- Lift-off cover of a plate reader's chamber: keeps light out and spreads the heat of a foil on its roof.
- Datum: reading axis at the chamber floor; x right, y back, z up.
- Floor threads, M4: x = -222, -47, 128 at y = -108.5 and 156.
- Moving parts fill x = -244.5 to 147, y = -92 to 143, up to z = 64 left of x = -200, where a motor rides, and up to z = 63 right of it.
- Upper lens: 10 mm nose on the axis, reaching 3 mm below its carrier, which lies on the roof. The nose may not enter the chamber. Carrier screws, M3: (-17, 0), (39, 0).
- Also on the roof, all M3: cuvette holder (98.5, -80.5), (119.5, -53.5), itself tapped and screwed on from inside the chamber; liner posts (88.5, -87), (88.5, -39.5); board posts x = -189, -99, -9 at y = 29 and 129; cut-out (41, 91), (65, 91).
- Drawer mouth, right end: y = -77 to 60, z = 29.5 to 63. Its frame laps over the roof; M3 at y = -88.5 and 72.5, z = 35. Below the mouth, the inner face at x = 149 pushes the drawer's latch open.
- 50 °C; 1,000 a year.

A single sheet with six bends makes roof, four walls and two flanges, so only the corners and end walls leave seams to seal against light. I use 5052 aluminium, which bends without cracking and spreads the heater's warmth, and anodise it black.

- **Thickness:** 3 mm. The lens nose then ends flush with the roof's underside, and each M3 thread gets six turns. The inside of the roof is at z = 65.5, 1.5 mm above the moving parts. The button heads of the cuvette holder's screws hang 1.65 mm lower, to z = 63.85; nothing taller than the mouth, z = 63, runs under them.
- **Flanges:** 14 mm wide, along the front and back only. Their screws stand outside the walls, so the hood lifts off without touching the axes.
- **End walls:** they stop 0.4 mm above the floor, so the flanges alone seat. They also cover the ends of the long walls, with 0.4 mm between. Next to the bends the corners stay open over 9 mm of height: 6 mm square under the roof, 3 mm wide at the floor. Sealant fills all these gaps.
- **Mouth:** its top edge would fall within the roof's bend. The opening therefore runs on through the bend and ends in the roof, 7 mm from the end face, where the frame's lip covers it.

CAD program (build123d, mm):

```python
"""Hood. The brief's datum lies at (267, 124, 69) here; the axes point the same way."""

import math
from build123d import *

ADD, CUT = Mode.ADD, Mode.SUBTRACT
sin, cos, tan = (lambda a, f=f: f(math.radians(a)) for f in (math.sin, math.cos, math.tan))
CUVETTE_AT, LINER_SCREWS = (376, 57), [(355.5, 37), (355.5, 84.5)]
HOLDER_SCREWS = [(-10.5, -13.5), (10.5, 13.5)]
MOUTH_Y = (47, 184)
SURROUND_SCREWS = [(35.5, 104), (196.5, 104)]
BOARD_AT = (168, 203, 149.5)
BOARD_HOLES = [(x, y) for x in (-90, 0, 90) for y in (-50, 50)]
HOOD_X, HOOD_Y, HOOD_T, ROOF_Z, FLANGE, SILL_Z = (18, 419), (24, 271.5), 3, 137.5, 14, 98.5
FLOOR_Z = (65, 69)
HOOD_GAP, HOOD_EARS = 0.4, (FLOOR_Z[1] + 3 * HOOD_T, ROOF_Z - 3 * HOOD_T)
HOOD_SCREWS = [(x, y) for x in (45, 220, 395) for y in (HOOD_Y[0] - 8.5, HOOD_Y[1] + 8.5)]
TOP_HEAD = (267, 124)
HEAD_POSTS = [(250, 124), (306, 124)]
CUTOUT_AT = (320, 215)
NOSE_D = 10


def grown(span, by):
    return span[0] - by, span[1] + by


def about(centre, size):
    return centre - size / 2, centre + size / 2


def moved(points, by):
    return [(x + by[0], y + by[1]) for x, y in points]


def box_points(x, y, r=0):
    return [(x[0], y[0], r), (x[1], y[0], r), (x[1], y[1], r), (x[0], y[1], r)]


def prism(outline, z, draft=0, on=Plane.XY):
    """An outline drawn from z[0] to z[1]; draft narrows it on the way."""
    solid = Solid.extrude_taper(outline, (0, 0, abs(z[1] - z[0])), draft) if draft else Solid.extrude(outline, (0, 0, abs(z[1] - z[0])))
    return (solid if z[1] > z[0] else solid.mirror(Plane.XY)).moved(on.location * Pos(0, 0, z[0]))


def rounded(points, r=0):
    """A face through points; a third number, or r, rounds that corner."""
    ring = [(Vector(p[:2]), (*p, r)[2]) for p in points]
    if sum(a.cross(b).Z for (a, _), (b, _) in zip(ring, ring[1:] + ring[:1])) < 0:
        ring.reverse()
    turns = []
    for k, (p, radius) in enumerate(ring):
        a, b = ((ring[j % len(ring)][0] - p).normalized() for j in (k - 1, k + 1))
        half = a.get_angle(b) / 2
        turns.append([p + a * radius / tan(half), p + (a + b).normalized() * (radius / sin(half) - radius), p + b * radius / tan(half)] if radius else [p])
    edges = []
    for turn, following in zip(turns, turns[1:] + turns[:1]):
        edges += [Edge.make_three_point_arc(*turn)] if len(turn) == 3 else []
        edges += [Edge.make_line(turn[-1], following[0])] if (turn[-1] - following[0]).length > 1e-6 else []
    return Face(Wire(edges))


def brick(x, y, z, r=0, draft=0, on=Plane.XY):
    return prism(rounded(box_points(x, y, r)), z, draft, on)


def block(x, y, z, r=0, draft=0, on=Plane.XY, mode=ADD):
    add(brick(x, y, z, r, draft, on), mode=mode)


def rod(at, d, z, draft=0, on=Plane.XY):
    high = abs(z[1] - z[0])
    plane = Plane((*at, z[0]), z_dir=(0, 0, z[1] - z[0]))
    return (Solid.make_cone(d / 2, d / 2 - high * tan(draft), high, plane) if draft else Solid.make_cylinder(d / 2, high, plane)).moved(on.location)


def bosses(points, d, z, draft=0, on=Plane.XY, mode=ADD):
    add([rod(at, d, z, draft, on) for at in points], mode=mode)


def holes(points, d, z, draft=0, on=Plane.XY):
    bosses(points, d, z, draft, on, CUT)


def strip(points, t, r):
    """The section of sheet t thick, bent at inside radius r along a middle line."""
    with BuildSketch() as section:
        with BuildLine():
            FilletPolyline(*points, radius=r + t / 2)
        trace(line_width=t)
    return section.sketch.face()


BOARD_POSTS = moved(BOARD_HOLES, BOARD_AT)
CUTOUT_SCREWS = moved([(-12, 0), (12, 0)], CUTOUT_AT)
ROOF_TAPS = {3: LINER_SCREWS + CUTOUT_SCREWS + HEAD_POSTS + BOARD_POSTS}


def tapped(taps, z):
    for d, points in taps.items():
        holes(points, d, z)


(x0, x1), (y0, y1), t = grown(HOOD_X, -HOOD_T / 2), grown(HOOD_Y, -HOOD_T / 2), HOOD_T
foot, top = FLOOR_Z[1], ROOF_Z - t / 2
hat = strip([(HOOD_Y[0] - FLANGE, foot + t / 2), (y0, foot + t / 2), (y0, top), (y1, top), (y1, foot + t / 2), (HOOD_Y[1] + FLANGE, foot + t / 2)], t, t)
with BuildPart() as hood:
    add(prism(hat, grown(HOOD_X, -2 * t), on=Plane.YZ))
    add(prism(strip([(x0, foot + HOOD_GAP), (x0, top), (x1, top), (x1, foot + HOOD_GAP)], t, t), (-HOOD_Y[0] - 2 * t, -HOOD_Y[1] + 2 * t), on=Plane.XZ))
    add([brick(grown(HOOD_X, -t - HOOD_GAP), about(y, t), HOOD_EARS) for y in (y0, y1)])  # the walls close the corners
    add([brick(about(x, t), HOOD_Y, (foot + HOOD_GAP, HOOD_EARS[1])) for x in (x0, x1)])
    block((HOOD_X[1] - 2 * t - 1, HOOD_X[1]), MOUTH_Y, (SILL_Z, ROOF_Z), mode=CUT)
    holes(HOOD_SCREWS, 4.5, (foot, foot + t))
    holes(moved(HOLDER_SCREWS, CUVETTE_AT), 3.4, (ROOF_Z - t, ROOF_Z))
    holes([TOP_HEAD], NOSE_D + 1, (ROOF_Z - t, ROOF_Z))
    tapped(ROOF_TAPS, (ROOF_Z - t, ROOF_Z))
    holes(SURROUND_SCREWS, 3, about(x1, t), on=Plane.YZ)

result = hood.part
```
